Two walls guide a 300 g battery, 34 mm wide, as it slides into a drone between its two decks. Design one wall that serves on either side and either way up; 6,000 a year.

The decks' inner faces are 52 mm apart, and each deck is 2 mm thick. Measured along the wall from its middle, both decks have a slot at ±27.4 mm, 5.4 mm long with round ends and 2.2 mm wide. Nothing else holds the wall. From -25 to +25 mm two things reach into its path: ears of the battery tray, 2 mm thick, on the lower deck, and screw heads, 1.65 mm high, under the upper one. The wall must keep the decks from closing up on the battery. In a hard landing the pack leans on it with 9 N.

Since the decks trap it, the wall needs no screws: it is a 2 mm laminate plate with four tabs, routed from sheet. Top and bottom are alike, and so are both ends, so it can't be fitted wrongly.

Each tab is 3 mm wide and 1.8 mm high, so it fits the slot's straight part and stays just below the deck's outer face. Beside each tab, farther out, a shoulder 3 mm wide bears on the deck. Across the shoulders the plate measures 51.9 mm, 0.1 mm less than the gap, so it seats without forcing the decks apart.

Between the tabs the edge lies 2.2 mm back from the shoulders. That clears the 2 mm tray ears and the screw heads. The same depth runs on for 2.8 mm between tab and shoulder, so the cutter's radius falls in this nick and not in the corner where tab and deck must meet. The plate is 69.4 mm long.

The model, in FreeCAD:

```python
"""Side plate. A side wall of the battery bay, alike at top and bottom. It stands on a shoulder beside each tab, clear of the tray's ears and of the screw heads under the upper deck."""

import FreeCAD as App
import Part
from FreeCAD import Vector

PLATE = 2  # all plates
UPPER_Z, LOWER_Z = 10, -44  # undersides of the decks
BAY_FLOOR = LOWER_Z + PLATE
PLAY = 0.1
SIDE_RELIEF = 2.2
SIDE_TAB = 3
SIDE_TAB_Y = 27.4
SIDE_NICK, SIDE_SHOULDER = 2.8, 3  # the nick takes the cutter's radius out of the corner at a tab


def outline(points):
    """A right-angled polygon through the points, with a radius of its own at each corner: x, y, radius."""
    corners = [(Vector(x, y, 0), radius) for x, y, radius in points]
    arcs = []
    for (a, _), (b, radius), (c, _) in zip(corners[-1:] + corners[:-1], corners, corners[1:] + corners[:1]):
        to_a = (a - b).normalize() * radius
        to_c = (c - b).normalize() * radius
        middle = b + (to_a + to_c) * (1 - 0.5 ** 0.5)
        arcs.append((b + to_a, middle, b + to_c))
    edges = []
    for arc, following in zip(arcs, arcs[1:] + arcs[:1]):
        edges.append(Part.Arc(*arc).toShape())
        edges.append(Part.LineSegment(arc[2], following[0]).toShape())
    return Part.Face(Part.Wire(edges))


def symmetric(half):
    """The same from the right half of an outline, listed from the bottom up."""
    return outline(half + [(-x, y, radius) for x, y, radius in reversed(half)])


def plate(face, thickness=PLATE):
    """A flat plate."""
    return face.extrude(Vector(0, 0, thickness))


high, inner, outer = (UPPER_Z - BAY_FLOOR - PLAY) / 2, SIDE_TAB_Y - SIDE_TAB / 2, SIDE_TAB_Y + SIDE_TAB / 2
tip, low, nick = high + PLATE - 0.2, high - SIDE_RELIEF, outer + SIDE_NICK
corner = [(inner, low, 1.2), (inner, tip, 0.6), (outer, tip, 0.6), (outer, low, 1.2), (nick, low, 1.2), (nick, high, 0.3), (nick + SIDE_SHOULDER, high, 0.3)]

result = plate(symmetric([(y, -z, r) for y, z, r in corner] + corner[::-1]))
Part.show(result)
```
